- Job: stiffen the front edge of a 3 mm stainless shelf that carries a hand winch behind a walking trainer's two uprights.
- Datum: the line between the uprights' centres, x forward, y from the middle.
- Shelf: its underside is 914 mm above the floor. Its front edge runs at x = -100, turns through 60 mm corners and goes forward along y = ±425.
- Ends: the saddles that hold the shelf to the uprights have flat rear faces at x = -18, from 850 to 950 mm high. Toward the middle these faces end in a 6 mm rounding, from y = ±427.6 to ±421.6.
- Load: the winch rope pulls up with 660 N at x = -161, y = -207. A second stiffener under the rear edge, at x = -222, shares it.
- Environment: hospital ward, wiped with disinfectant; hands reach under the edge.
- Quantity: 50 a year.

The rope pulls midway between the two shelf edges, so this one takes about 330 N over a span of 853 mm. A flat bar on edge does this with little metal. At 3 x 25 mm its section modulus is 312 mm³. The pull 220 mm from one end gives 54 Nm, or about 170 MPa, before the shelf sheet helps.

I bend it from 304 flat bar, the same steel as the shelf, so the two weld together. The bends go the easy way, across the 3 mm, at 61.5 mm on the centre line. The bar's exposed face then lies flush with the shelf's edge all round, and no step catches a hand. Two straights of 22 mm lead to the saddles. There the ends meet the start of the rounding, and the weld fills a gap of 0.6 mm at most.

Left square, the bar's two long lower edges would be sharp, just where hands reach under. I round both by 0.5 mm before the bar is welded in. That takes less than 1% off the section modulus.

The part in FreeCAD (millimetres):

```python
"""Shelf inner rim. x and y are the brief's; z = 0 is the bar's mid-height, 901.5 above the floor."""

import FreeCAD as App
import Part
from FreeCAD import Vector

TUBE = 30
TRACK = 880
FRAME_INSIDE = (TRACK - TUBE) / 2
SADDLE_SHEET = 3
SADDLE_FACE = TUBE / 2 + SADDLE_SHEET
SHELF_SHEET = 3
SHELF_RIM = 25
SHELF_FRONT, SHELF_INNER_CORNER = -100, 60
EDGE_ROUND = 0.5  # of the long lower edges, where hands reach under


def block(grow):
    """Block inside the rim, grown by the given amount at the front and sides, with its two front corners rounded."""
    front, half = SHELF_FRONT - grow, FRAME_INSIDE + grow
    box = Part.makeBox(-SADDLE_FACE - front, 2 * half, SHELF_RIM, Vector(front, -half, -SHELF_RIM / 2))
    corners = [e for e in box.Edges if e.BoundBox.ZLength > SHELF_RIM / 2 and abs(e.CenterOfMass.x - front) < 0.01]
    return box.makeFillet(SHELF_INNER_CORNER + grow, corners)


rim = block(SHELF_SHEET).cut(block(0))

# All lower edges but the two shortest, which are welded to the saddles
lower = [e for e in rim.Edges if abs(e.CenterOfMass.z + SHELF_RIM / 2) < 0.01]
rim = rim.makeFillet(EDGE_ROUND, sorted(lower, key=lambda e: e.Length)[2:])

result = rim
Part.show(result)
```
